- Ties the tip of a robot's thumb to the thumb's base, so that the tip curls as the root bends.
- Datum: knuckle axis, thumb straight; x toward the back of the thumb, z toward the base.
- Base pin: 2 mm, at x = 5.7, z = −4. Tip pin: 2 mm, at x = −5.7, z = −40. The part must swing freely on both.
- Both are slotted spring pins, ISO 8752, 2.3 to 2.4 mm across before they are fitted. The base grips its pin at the ends only and leaves 16.6 mm free between, with the link in the middle; the tip grips its pin right beside the slot.
- The tip's middle joint lies at x = 0, z = −36.
- It runs in a 5 mm wide channel in the root, and in a 2 mm wide slot in the tip.
- Load: 12 N of grip, 32 mm beyond the middle joint, pulls it with about 91 N when the thumb is straight. The pull falls as it bends.
- The root bends 45 degrees; indoors, no lubrication.
- 100 a year.

Gripping only pulls on this link, so a flat strip with two eyes is enough. The pins lie √(11.4² + 36²) = 37.8 mm apart, which sets its length.

The 2 mm slot in the tip limits the thickness. Sheet of 1.52 mm leaves 0.24 mm on each side. The strip is 3 mm wide and its eyes are 5 mm across.

At the tip's eye the steel left beside the hole is (5 − 2.2) × 1.52 = 4.3 mm², so 91 N gives 21 MPa. The pin presses on its hole with 30 MPa. Strength is ample; I choose 304 stainless because holes that rub on their pins without grease keep no coating, and plain steel would rust there.

Laser cutting makes outline and holes in one pass with no tool to pay for. Both holes are wider than the sheet is thick. At the tip, where the pin is held close on both sides, a 2.2 mm hole leaves 0.2 mm of play.

At the base such a hole is too small. The free middle of that pin springs open toward 2.4 mm, up to 0.2 mm more than 2.2 mm, so the link would jam on it instead of swinging. The base hole is therefore 2.6 mm, which leaves at least 0.2 mm of play. Its eye keeps (5 − 2.6) × 1.52 = 3.6 mm², and 91 N gives 25 MPa, which is still ample. The link must go in with the larger hole at the base; the shank of a 2.4 mm drill passes through that one only.

The part in OpenSCAD (millimetres):

```openscad
// Thumb link, drawn flat: the base pin's hole is at the origin, the tip pin's lies along +x, and z runs through the sheet.

$fn = 96;

thumb_joint = [0, -36];
link_pivot = [5.7, -4];
link_thick = 1.52;
link_width = 3;
end_d = 5;
base_hole = 2.6;  // the base's spring pin opens toward 2.4 between its supports
tip_hole = 2.2;   // the tip holds its pin close

// Where the link pulls on the tip.
curl_pin = thumb_joint + [-link_pivot[0], link_pivot[1]];

length = norm(curl_pin - link_pivot);

linear_extrude(link_thick)
    difference() {
        union() {
            translate([0, -link_width / 2]) square([length, link_width]);
            circle(d = end_d);
            translate([length, 0]) circle(d = end_d);
        }
        circle(d = base_hole);
        translate([length, 0]) circle(d = tip_hole);
    }
```
